- Keeps dust and spray out of a robot wrist joint's seam, as part of an IP54 arm.
- Seam: 10 mm between two flat faces, one turning against the other by up to 175° each way at 180°/s. The usable faces are narrow, from 71.6 to 73.6 mm across.
- Under it lies a split plastic ring, centred in the seam. Over the middle 8 mm its outside is 73.4 mm, drafted to 73.6 mm at one end. In the last 1 mm before each face, what lies under the seal is only 71.6 to 71.7 mm across.
- Fitting: parked on the 76 mm barrel beside the seam, then drawn into place; removable by hand.
- Greased on the turning side.
- 1,800 a year.

The faces end at 73.6 mm, yet the ring under the band is already 73.4 mm across. Lips in the middle of the wall would stand at about 74.4 mm and miss the faces altogether. So each edge turns inward into a bead, 1 mm long and bored 71.7 mm, that drops in beside the ring's shoulder. The shoulder backs the bead while the face presses on it.

Each bead's crest stands 0.25 mm proud of the seam, a squeeze of one fifth of its height. As moulded the crests lie between 71.9 and 72.5 mm. Once the band is stretched they move out by 0.7 to 0.9 mm, to between 72.6 and 73.4 mm, and still land on the faces.

Between the beads the wall is 1 mm thick. Its 72.7 mm bore is stretched 1% by the ring, which holds it without a clamp. NBR stands the grease and the 6% stretch over the barrel.

The part in CadQuery (millimetres):

```python
"""Small band."""

import cadquery as cq

BAND_SQUEEZE = 0.25  # each lip of a band is drawn this far into the face that it seals on

FRONT = 45.5  # end of the barrel at the output
LIP = 3.5  # the lip that stands round the mating face of the port
FACE = 59
SEAM = FACE - LIP - FRONT  # the gap that the sliding ring and the band close
RING_OD, BAND_STRETCH, BAND_OD = 73.4, 0.7, 74.7  # the ring under the band

BEAD_BORE, BEAD_LONG, BEAD_CREST = 71.7, 1, (71.9, 72.5)  # as moulded; fitted, the crests lie between 72.6 and 73.4


def make_wrist_band():
    """Drawn as moulded. The ring's shoulders back its two beads, which the seam's faces squeeze by a fifth; the one that slides is greased."""
    bore = RING_OD - BAND_STRETCH
    edge = [
        (bore, BEAD_LONG),
        (BEAD_BORE, BEAD_LONG),
        (BEAD_BORE, 0.1),
        *[(d, -BAND_SQUEEZE) for d in BEAD_CREST],
        (BEAD_CREST[1] + 0.6, 0.1),
        (BAND_OD, 0.3),
    ]
    outline = edge + [(d, SEAM - z) for d, z in reversed(edge)]
    return (
        cq.Workplane("XZ")
        .polyline([(d / 2, z) for d, z in outline])
        .close()
        .revolve(360, (0, 0), (0, 1))
    )


result = make_wrist_band()
```
